- Carries two crimping punches under a press stem; 30 kN, 35 mm stroke.
- Datum: stem axis, and this part's top face with the ram up. Y points away from the operator.
- The stem's 16 mm spigot reaches 37 down. Its groove, 13 mm in diameter, lies 23 to 33 down; an M8 bolt from the front hangs the part there, with 1 mm adjustment each way.
- A dial of 30 mm diameter presses on the top face and is read at its front.
- Punches: 20 wide, 5 thick each, together filling Y -5 to 5. Their tops, with R5 corners, lie 44 down, their tips 100 down. One M6 × 20 screw holds both, 57 down.
- A fixed 16 mm post at X 22, Y 27 stops rotation.
- At the stroke's bottom a mechanism stands at X ±12, behind Y 18, up to 30 below the top face.
- 150 a year.

Both punch tops press on a patch of 10 × 10 mm, which is 300 MPa, so I choose 42CrMo4, milled and blackened.

The body is 38 × 30 × 79 mm. Its pocket is 20.04 mm wide and open to the front and below, so the punches slide in from the front and one screw draws them against a 10 mm back wall. The walls beside them are 9 mm thick.

The spigot's bore is 38.5 mm deep, which lets the stem come 1 mm lower without touching bottom. It leaves a 5.5 mm web over the punches. It bends over the bore with an estimated 350 MPa, still to be tested for fatigue.

An ear at the back right runs on the post. It is 20 mm thick for guidance and sits at the very top, because the mechanism behind the body rises to 30 mm below the top face: that leaves 10 mm, or 9 at the lowest setting. A notch in the front edge is the dial's index.

The model, in FreeCAD:

```python
"""Punch holder. The top face, the brief's datum, lies at Z 129 here; Z points up."""

import math

import FreeCAD as App
import Part
from FreeCAD import Vector

RIGHT = Vector(1, 0, 0)
BACK = Vector(0, 1, 0)
FRONT = Vector(0, -1, 0)
UP = Vector(0, 0, 1)


def both(half, middle=0):
    return middle - half, middle + half


LEAD_IN = 0.5
PLAY = 0.04  # of machined slides and journals
STEM_THREAD = 16
SPIGOT_Z = 92
HOLDER_W, HOLDER_T, HOLDER_Z, EAR_T = 38, 30, (50, 129), 20
DIAL_RANGE = 1
TICK_D = 1.5
TICK_L = 4
TICK_DEPTH = 0.5
POST_AT = (22, 27)
POST_D = 16
SET_BOLT_Z = 101
PUNCH_SCREW_Z = 72
DIE_W = 20
DIE_T = 5
PUNCH_Z = (29, 85)


def outline(corners):
    """A closed face in XY through corners (u, v, fillet radius)."""
    arcs = []
    for i, (u, v, radius) in enumerate(corners):
        corner = Vector(u, v, 0)
        before = (Vector(*corners[i - 1][:2], 0) - corner).normalize()
        after = (Vector(*corners[(i + 1) % len(corners)][:2], 0) - corner).normalize()
        half = before.getAngle(after) / 2
        inward = (before + after).normalize()
        reach = radius / math.tan(half)
        middle = corner + inward * (radius / math.sin(half) - radius)
        arcs.append((corner + before * reach, middle, corner + after * reach))
    edges = []
    for i, arc in enumerate(arcs):
        edges.append(Part.LineSegment(arcs[i - 1][2], arc[0]).toShape())
        edges.append(Part.Arc(*arc).toShape())
    return Part.Face(Part.Wire(edges))


def rectangle(us, vs, radius):
    return [(us[0], vs[0], radius), (us[1], vs[0], radius), (us[1], vs[1], radius), (us[0], vs[1], radius)]


def prism(axis, limits, corners):
    """Extrudes a list of corners between two levels of axis "y" or "z"; the corners lie in the two other axes."""
    face = outline(corners)
    if axis == "y":
        face = face.rotated(Vector(0, 0, 0), RIGHT, 90)
    way = {"y": BACK, "z": UP}[axis]
    return face.translated(way * limits[0]).extrude(way * (limits[1] - limits[0]))


def drilled(way, place, d, depth):
    """A hole from place into the face that looks along way."""
    return Part.makeCylinder(d / 2, depth, Vector(*place), way * -1)


def bored(place, d, depth):
    """A fitting hole with its lead-in, down from place."""
    u, v, level = place
    hole = Part.makeCylinder(d / 2, depth - LEAD_IN, Vector(u, v, level - depth))
    lead_in = Part.makeCone(d / 2, d / 2 + LEAD_IN, LEAD_IN, Vector(u, v, level - LEAD_IN))
    return hole.fuse(lead_in)


INDEX_AT = 0, TICK_DEPTH - (HOLDER_T + TICK_D) / 2

x, y, top, (left, right), back = HOLDER_W / 2, HOLDER_T / 2, HOLDER_Z[1], both(13, POST_AT[0]), POST_AT[1] + 13
holder = prism("z", HOLDER_Z, rectangle(both(x), both(y), 2))
ear = prism("z", (top - EAR_T, top), [(-x, -y, 2), (x, -y, 2), (x, 0, 10.5), (right, y - 3, 8), (right, back, 12), (left, back, 8), (left, y, 10.5), (-x, y, 2)])
holder = holder.fuse(ear).removeSplitter()
for tool in (
    prism("y", (-y, DIE_T), rectangle(both((DIE_W + PLAY) / 2), (HOLDER_Z[0] - 10, PUNCH_Z[1]), 4.5)),
    bored((0, 0, top), STEM_THREAD, top - SPIGOT_Z + DIAL_RANGE + 0.5),
    drilled(UP, (*INDEX_AT, top), TICK_D, TICK_L),  # the dial is read against it
    bored((*POST_AT, top), POST_D, EAR_T),
    drilled(FRONT, (0, -y, SET_BOLT_Z), 8, y),
    drilled(FRONT, (0, DIE_T, PUNCH_SCREW_Z), 6, y),
):
    holder = holder.cut(tool)

result = holder.removeSplitter()
Part.show(result)
```
